- Drives the left rear wheel of a pool robot from the end of a cross shaft.
- Ring gear in the wheel: 63 teeth, module 1.5, 20°, 12.5 mm wide, 34.5 mm between axes. Its teeth are drafted by 0.6°, so that its opening narrows toward the web.
- Shaft end: 7.9 mm round with two flats, 5 mm apart, 12.5 mm long.
- Datum: the outer face of the shaft's bush. The ring gear starts at 0.7 mm and the wheel's web stands at 13.2 mm. The pinion has the room between bush and web.
- Peak torque 2.7 N m, all on this pinion if the track jams; normally half of that or less.
- Sand and chlorinated water reach it; no lubricant.
- The wheel comes off for service, and the pinion should then slide off too.
- 30,000 a year.

With 34.5 mm between axes and 63 teeth in the ring, the pinion gets 17 teeth. It is moulded in acetal, which runs wet without grease.

A jammed track puts 2,717 / 12.75 = 213 N on the teeth. The width therefore takes nearly all the room there is: 12.5 mm, of which 12.1 mesh. That gives about 39 MPa at the root; an 8 mm face would see almost 60.

The teeth are drafted by 0.6°, leaning the same way as the ring's, so they still bear along their length.

Two flats in the bore, 11.9 mm long behind the lead-in, carry the torque at about 18 MPa on average, and twice that at their edges. The bore opens slightly toward both ends, and a lead-in helps it onto the shaft. Bush and wheel web trap the pinion with 0.3 and 0.4 mm to spare, so no clip is needed and it slides off behind the wheel.

A ring-shaped hollow 10 mm deep leaves a 1.8 mm rim under the teeth and a 2.5 mm web.

CAD program (CadQuery, mm):

```python
"""Wheel pinion. z = 0 is its face at the bush, 0.3 mm outside the brief's datum; z points to the wheel's web."""

import math
import cadquery as cq

WALL = 2.5  # of the mouldings that don't name their own
FINE_DRAFT = 0.6  # on ribs, bores and deep walls
JOURNAL_PLAY = 0.1  # comes off the shaft
FIT = 0.1  # play of a moulded or sintered bore on its shaft
MODULE = 1.5
PINION_TEETH = 17
BACKLASH = 0.25
PINION_W = 12.5  # one pinion bears the motor's peak torque when its track jams
SHAFT_D = 8  # nominal, of the shaft's round end
PINION_FLATS = 5  # across the two at the transmission shaft's left end


def turned(points):
    """An outline of radius and height, revolved about z."""
    return cq.Workplane("XZ").polyline(points).close().revolve(360, (0, 0, 0), (0, 1, 0))


def lean(height, degrees=FINE_DRAFT):
    return height * math.tan(math.radians(degrees))


def flank_angle(teeth, radius, thin):
    """Half the angle that an involute tooth of 20 degrees spans at a radius."""
    pitch = MODULE * teeth / 2
    involute = lambda r: math.tan(a := math.acos(min(1, pitch * math.cos(math.radians(20)) / r))) - a
    return math.degrees((math.pi * MODULE - 2 * thin) / (4 * pitch) + involute(pitch) - involute(radius))


def polar(radius, degrees):
    return radius * math.cos(math.radians(degrees)), radius * math.sin(math.radians(degrees))


def gear_outline(teeth, z, thin=BACKLASH / 2, addendum=1, dedendum=1.25):
    """Involute teeth at a height, the first on +x."""
    pitch = MODULE * teeth / 2
    tip, root = pitch + addendum * MODULE, pitch - dedendum * MODULE
    start = max(root, pitch * math.cos(math.radians(20)))
    flank = [(r, flank_angle(teeth, r, thin)) for r in (start, (start + tip) / 2, tip)]
    outline = cq.Workplane("XY", origin=(0, 0, z))
    for k in range(teeth):
        mid, step = 360 * k / teeth, 360 / teeth
        rising, falling = ([polar(r, mid + way * a) for r, a in flank] for way in (-1, 1))
        outline = outline.lineTo(*rising[0]) if k else outline.moveTo(*rising[0])
        outline = (
            outline.threePointArc(rising[1], rising[2])
            .lineTo(*falling[2])
            .threePointArc(falling[1], falling[0])
        )
        if start > root:
            outline = outline.lineTo(*polar(root, mid + flank[0][1])).lineTo(*polar(root, mid + step - flank[0][1]))
    return outline.close().val()


def flatted_outline(diameter, across, z):
    """A round at a height with a flat on each side along x."""
    r, x = diameter / 2, across / 2
    y = math.sqrt(r**2 - x**2)
    return (
        cq.Workplane("XY", origin=(0, 0, z))
        .moveTo(x, -y)
        .lineTo(x, y)
        .threePointArc((0, r), (-x, y))
        .lineTo(-x, -y)
        .threePointArc((0, -r), (x, -y))
        .close()
        .val()
    )


def flatted(diameter, across, start, end):
    """A round along z with two flats, that widens by its draft from start to end."""
    more = 2 * lean(abs(end - start))
    outlines = [flatted_outline(diameter, across, start), flatted_outline(diameter + more, across + more, end)]
    return cq.Workplane(obj=cq.Solid.makeLoft(outlines))


def drafted_teeth(teeth, start, end, thin, addendum=1, dedendum=1.25):
    """Teeth that shrink by their draft from start to end along z; pinion and ring gear lean alike."""
    less = lean(end - start, FINE_DRAFT)
    outlines = [
        gear_outline(teeth, z, thin + 2.3 * g, addendum - g / MODULE, dedendum + g / MODULE)
        for z, g in ((start, -less / 2), (end, less / 2))
    ]
    return cq.Workplane(obj=cq.Solid.makeLoft(outlines, True))


def gear_hollow(teeth, hub, depth):
    """What is cored from a moulded gear between hub and rim, from z = 0."""
    rim = MODULE * (teeth / 2 - 1.25) - 1.8
    return turned([(hub, 0), (rim, 0), (rim - 0.2, depth), (hub + 0.2, depth)])


d = SHAFT_D - JOURNAL_PLAY + FIT
pinion = drafted_teeth(PINION_TEETH, 0, PINION_W, BACKLASH / 2).cut(
    gear_hollow(PINION_TEETH, SHAFT_D / 2 + 2.5, PINION_W - WALL)
)
for end in (-1, PINION_W + 1):
    pinion = pinion.cut(flatted(d, PINION_FLATS + FIT, PINION_W / 2, end))
pinion = pinion.cut(turned([(0, 0), (d / 2 + 0.5, 0), (d / 2 - 0.1, 0.6), (0, 0.6)]))  # lead-in

result = pinion
```
